A robot's head nods on a knuckle held between two plates. A small reducer with its own strong bearing locates one side; a 6902 ball bearing (15 × 28 × 7 mm) in the far plate steadies the other, and this part links knuckle and ball bearing. The knuckle's floor is 12 mm thick with a 10 mm hole. Under it lies the reducer's output with a 10 mm H7 bore, 3 mm deep, to be centred. From the floor's outer face, the ball bearing stands at 55 to 62 mm. Six M5 cap heads, 8.5 mm across, surround the hole on a 27 mm circle. The far plate is fitted last, and no pressing force may pass through the reducer then. Allow for 150 N across the bearing on rough ground. We make two a year.

The reducer already fixes the joint endwise, so the far bearing may float. The journal is therefore 14.99 mm, greased, and slides into the ring by hand. The collar stops 0.5 mm short of the ring, so the two never push on each other.

The rest is a plain turned pin in 303 stainless, 76 mm long. Its tip slides 2 mm into the reducer's bore, and a length 10.03 mm across is pressed through the floor. The collar beyond it is 17.4 mm across: as thick as the screw heads allow, with 0.55 mm to spare, because it has to span 54.5 mm.

The weakest section is where it enters the floor. There 150 N at 58.5 mm bends it with 8.8 N m, which is about 89 MPa on 10 mm.

The part in build123d (millimetres):

```python
"""Neck pin."""

import math
from collections import namedtuple
from build123d import *

LEAD_IN = 0.5
PRESS, SMALL_PRESS, SLIP, JOURNAL = 0.05, 0.03, 0.03, 0.01  # on a shaft's diameter: pressed, pressed under 20, slid in, and under a bearing (k5)
DISC_Z = 988
DISC_T = 6
TILT_Z = 1125
PILOT_OUT = 2
PIVOT_BEARING = (15, 28, 7)
NEEDLE_W = 13  # width of the needle bearing on a large knuckle's pin; this pin has none
PIN_SLIDE, PIN_FLOAT = 0.01, 0.5  # off a pin's diameter (g6), and between its collar and the ring: it slides in its ball bearing, as the reducer's own bearing locates the joint
NEEDLE_FLOAT = 0.5
Unit = namedtuple("Unit", "name flange t d l output bore flange_bolts drum_bolts ratio rated peak grams")
UNIT_25 = Unit("Reducer 25", 107, 10, 86, 46, 68, 20, (96, 5, 8), (42, 8, 8), 160, 87, 229, 1250)
UNIT_17 = Unit("Reducer 17", 79, 8, 63, 37, 48, 10, (71, 4, 6), (27, 5, 6), 120, 31, 70, 470)
Motor = namedtuple("Motor", "name d l pilot bolts rated peak per_ampere brake")
SMALL_MOTOR = Motor("Small servo", 38, 42, 14, (30, 3, 4), 0.24, 0.65, 0.05, 0.12)
SHORT_BELT = 89
Knuckle = namedtuple("Knuckle", "name unit r foot floor gap thread")
LARGE_KNUCKLE = Knuckle("Large knuckle", UNIT_25, 50, 55, 14, 20, 5)
SMALL_KNUCKLE = Knuckle("Small knuckle", UNIT_17, 36, 78, 12, 16, 4)
Yoke = namedtuple("Yoke", "name knuckle motor belt turn w r reach base cap thread spread dowels rib lead cover")
NECK_YOKE = Yoke("Neck", SMALL_KNUCKLE, SMALL_MOTOR, SHORT_BELT, 0, 104, 45, TILT_Z - DISC_Z - DISC_T, 0, None, 5, 30, None, 53, None, "Wide belt cover")


def outline(points, radius=0, hollow=0):
    """A polygon with round corners; the hollow ones may have a radius of their own, for the cutter."""
    face = Face(Wire.make_polygon([(*p, 0) for p in points]))
    sense = math.copysign(1, face.normal_at().Z)
    face = face if sense > 0 else -face
    turn = lambda a, b, c: sense * ((b[0] - a[0]) * (c[1] - b[1]) - (b[1] - a[1]) * (c[0] - b[0]))
    inward = [b for a, b, c in zip(points[-1:] + points, points, points[1:] + points[:1]) if hollow and turn(a, b, c) < 0]
    for r, corners in ((hollow, inward), (radius, [p for p in points if p not in inward])):
        if r and corners:
            face = face.fillet_2d(r, [v for v in face.vertices() if any(math.dist((v.X, v.Y), p) < 0.001 for p in corners)])
    return face


def spin(profile, mode=Mode.ADD):
    """Revolves points (r, z) about z."""
    revolve(Plane.XZ * outline(profile), Axis.Z, mode=mode)


def floor_of(knuckle):
    return knuckle.unit.l + knuckle.floor


def pressed(bore):
    return bore + (PRESS if bore >= 20 else SMALL_PRESS)


def pilot_tip(bore, z, way=1):
    """From the axis at z: a tip that slides into a drum's bore, and a taper up to the press fit in a hole of the same size."""
    r, step = (bore - SLIP) / 2, z + way * PILOT_OUT
    return [(0, z), (r - LEAD_IN, z), (r, z + way * LEAD_IN), (r, step), (pressed(bore) / 2, step + way)]


def pin_profile(knuckle, gap):
    """Pressed through a knuckle's floor, whose outer face is z = 0; its tip centres the drum, its far end carries the bearing."""
    needle = knuckle is LARGE_KNUCKLE
    bore, shaft, end = knuckle.unit.bore, (PIVOT_BEARING[0] + (JOURNAL if needle else -PIN_SLIDE)) / 2, gap + PIVOT_BEARING[2] - NEEDLE_FLOAT * needle
    r, ring = (11, end - NEEDLE_W) if needle else (8.7, gap - PIN_FLOAT)
    collar = [(r, 0), (r, ring), (shaft, ring)]
    return [*pilot_tip(bore, -knuckle.floor - PILOT_OUT), (pressed(bore) / 2, 0), *collar, (shaft, end - LEAD_IN), (shaft - LEAD_IN, end), (0, end)]


NECK_PIN = pin_profile(SMALL_KNUCKLE, NECK_YOKE.w - floor_of(SMALL_KNUCKLE))
profile = NECK_PIN

with BuildPart() as part:
    spin(profile)

result = part.part
```
